Tail rotor pitch is set by a sleeve that slides on the turning rotor shaft. A crosspiece on this sleeve must pull and push two short links, one for each blade.

Datum: the outer face of the sleeve's second bearing, on the shaft axis, positive toward the rotor.
- Sleeve: bronze, 8 mm outside, ending at +14 mm. The bearing's inner ring is about 10.5 mm across at its face and must be held there; the outer ring stands still.
- Links: pivots at +10 mm, 15 mm either side of the axis, half a turn apart. Each link turns on a shoulder screw with a 5 mm shoulder and 4.5 mm of M3 thread, seated 6 mm from the shaft's mid-plane, one on each side.
- Rotor hub: stay below +19 mm.
- Load: 46 N a link with the servo stalled.
- Speed: 6,850 rpm, so it must balance.
- Dust and spray drift.

Make 200 a year.

At 6,850 rpm the shape has to match itself after half a turn, so I use a straight bar with the sleeve through its middle and the two pivot threads in opposite faces. It is 38 × 12 × 8 mm; the 12 mm width puts both screw seats 6 mm from the mid-plane.

A round boss, 10.4 mm across and 6 mm long, reaches from the bar to the bearing. It presses on the inner ring only and can't rub on the outer one.

The bar is weakest beside the bore, where 4 mm of its width remains. There 46 N at 15 mm gives 690 / 42 = 16 N/mm². The small M3 threads are the reason for 7075; they are 6 mm deep.

The bore is reamed 8.04 mm for retaining compound. Over 14 mm of length, 92 N makes only 0.26 N/mm² in the bond. The bar ends flush with the sleeve at 14 mm, clear of the hub.

The part in build123d (millimetres):

```python
"""Slider yoke. The brief's datum, the bearing's outer face, is at z = 5 here; z points toward the rotor."""

from typing import NamedTuple
from build123d import *

SLIDER_X = -45
YOKE_X = -60
YOKE_HALF = 6
TAIL_ARM = 15
PITCH = {2: 0.4, 2.5: 0.45, 3: 0.5, 4: 0.7, 5: 0.8, 6: 1, 8: 1.25, 10: 1, 12: 1}  # ISO coarse, but fine threads for 10 and 12
BONDED = 0.04
Y = Vector(0, 1, 0)
Z = Vector(0, 0, 1)
SIDES = (1, -1)  # the bar's two ends


class Hole(NamedTuple):
    """From its mouth into the piece. kind: drilled, tapped, reamed, flat (bottomed), seat (bored, with a lead-in)."""
    at: tuple
    along: Vector
    d: float
    depth: float
    kind: str = "drilled"
    blind: bool = False


def tapped(at, along, d, depth, blind=True):
    return Hole(at, along, d, depth, "tapped", blind)


def seat(at, z=Z, x=None):
    return Location(Plane(Vector(at), x_dir=x, z_dir=z))


def outline(points, plane=Plane.XY, r=0):
    """A polygon; a third number, or r, rounds a corner."""
    if sum(a[0] * b[1] - b[0] * a[1] for a, b in zip(points, points[1:] + points[:1])) < 0:
        points = points[::-1]
    with BuildSketch(plane) as sketch:
        Polygon(*[p[:2] for p in points], align=None)
        for p in points:
            if radius := p[2] if len(p) > 2 else r:
                fillet(sketch.vertices().sort_by_distance((*p[:2], 0))[0], radius)
    return sketch.sketch


def rectangle(u0, u1, v0, v1, plane=Plane.XY, r=0):
    return outline([(u0, v0), (u1, v0), (u1, v1), (u0, v1)], plane, r)


def discs(d, centres=((0, 0),), plane=Plane.XY):
    with BuildSketch(plane) as sketch:
        with Locations(*centres):
            Circle(d / 2)
    return sketch.sketch


def level(z):
    return Plane.XY.offset(z)


def half(section):
    return outline(section, Plane.XZ)


def drill(holes):
    """Cuts holes in the piece that is being built. A blind one ends in the drill's point."""
    for h in holes:
        r, depth = h.d / 2, h.depth
        section = [(0, 0), (r + 0.4, 0), (r, 0.4)] if h.kind == "seat" else [(0, 0), (r, 0)]
        section.append((r, depth))
        if h.blind and h.kind == "tapped":
            r, depth = r - PITCH[h.d] / 2, depth + 2 * PITCH[h.d]
            section += [(r, h.depth), (r, depth)]
        section.append((0, depth + (0.6 * r if h.blind else 0)))
        place = seat(h.at, h.along)
        revolve(place * half(section), Axis(h.at, h.along), mode=Mode.SUBTRACT)


SLEEVE_END = SLIDER_X - YOKE_X + 4  # the slider's z = 0 lies between its bearings, and z points outboard
YOKE_BORE = Hole((0, 0, 5), Z, 8 + BONDED, SLEEVE_END - 5, "reamed")
YOKE_HOLES = [tapped((s * TAIL_ARM, s * -YOKE_HALF, SLIDER_X - YOKE_X), Y * s, 3, 6) for s in SIDES]

with BuildPart() as piece:
    extrude(rectangle(-TAIL_ARM - 4, TAIL_ARM + 4, -YOKE_HALF, YOKE_HALF, level(SLEEVE_END - 8), 1.5), 8)
    extrude(discs(10.4, plane=level(5)), SLEEVE_END - 13)
    drill([YOKE_BORE] + YOKE_HOLES)

result = piece.part
```
